An infrared stair sensor on a floor robot looks down through this window, which keeps dust and mop water off it. Heights count from the robot's outer face. The wall is 2.5 mm thick and has a round-ended slot of 21.2 x 7.2 mm, split across its middle by a black rib 1.6 mm thick; one window fills each half, since emitter and receiver may not share a light path. The sensor board lies 6.5 mm up and is screwed down over both windows. Its emitter or receiver hangs from it, about 5.5 mm from the rib's middle. The outer face should be flush so that dirt doesn't collect. With three sensors in each robot, that makes 600,000 windows a year.

Polycarbonate passes infrared and stands up to knocks from below. It is injection moulded in a polished cavity, and the same piece, turned round, serves both halves.

The lower part is half of a 21 x 7 mm slot shape, 2.5 mm deep, so it fills the wall flush with 0.1 mm of play round its edge and 0.05 mm at the rib. A flange 1.2 mm thick, from a 24 x 9 mm outline, rests on the wall's inner face and stops the window from falling out.

Above it a collar rises to 6.5 mm, right under the board. That keeps the window in without glue or a screw of its own, but doesn't squeeze it: the rib and the boss for the board's screw end at 6.5 mm too, so moulding tolerances can leave the window about 0.1 mm of play up and down.

A pocket 4.6 mm wide runs down from the top and gives the infrared part its room. It leaves a pane of 1.2 mm, as thick as the flange, which helps the piece to cool evenly.

The model, in OpenSCAD:

```openscad
// Cliff window. One for the emitter and one for the receiver, on either side of the wall's rib.
//
// Here z counts from the floor under the robot, so the wall's outer face lies at z = 21.5; x counts from the rib's middle.

$fn = 96;
eps = 0.01;

LEAN = 0.6;  // draft of flange, collar and pocket, degrees; the short part in the slot has none

WALL = 2.5;
LEDGE = 21.5;  // the wall's outer face
DECK = LEDGE + WALL;
CLIFF_L = 21;
CLIFF_W = 7;
CLIFF_RIB = 0.8;
CLIFF_TOP = 28;

// A stadium that is drawn at z0 and leans inward toward z1.
module stadium(length, width, z0, z1, lean = LEAN) {
    hull()
        for (side = [-1, 1])
            translate([side * (length - width) / 2, 0, z0])
                cylinder(h = z1 - z0, r1 = width / 2, r2 = width / 2 - (z1 - z0) * tan(lean));
}

// A rounded pocket that is drawn at the top and leans inward toward the floor.
module pocket(x0, x1, y0, y1, r, top, floor_z) {
    hull()
        for (x = [x0 + r, x1 - r], y = [y0 + r, y1 - r])
            translate([x, y, floor_z])
                cylinder(h = top + eps - floor_z,
                         r1 = r - (top - floor_z) * tan(LEAN),
                         r2 = r + eps * tan(LEAN));
}

// The space on one side of the rib; its face is upright in the slot and leans above the deck.
module half() {
    x0 = CLIFF_RIB + 0.05;
    z1 = CLIFF_TOP + 1;
    rotate([90, 0, 0])
        linear_extrude(height = 2 * CLIFF_W, center = true)
            polygon([
                [x0, LEDGE - 1],
                [CLIFF_L, LEDGE - 1],
                [CLIFF_L, z1],
                [x0 + (z1 - DECK) * tan(LEAN), z1],
                [x0, DECK]
            ]);
}

difference() {
    intersection() {
        union() {
            stadium(CLIFF_L, CLIFF_W, LEDGE, DECK, 0);
            stadium(CLIFF_L + 3, CLIFF_W + 2, DECK, DECK + 1.2);
            stadium(CLIFF_L, CLIFF_W + 0.4, DECK, CLIFF_TOP);
        }
        half();
    }
    pocket(CLIFF_RIB + 1.1, 9, -2.3, 2.3, 1.2, CLIFF_TOP, LEDGE + 1.2);
}
```
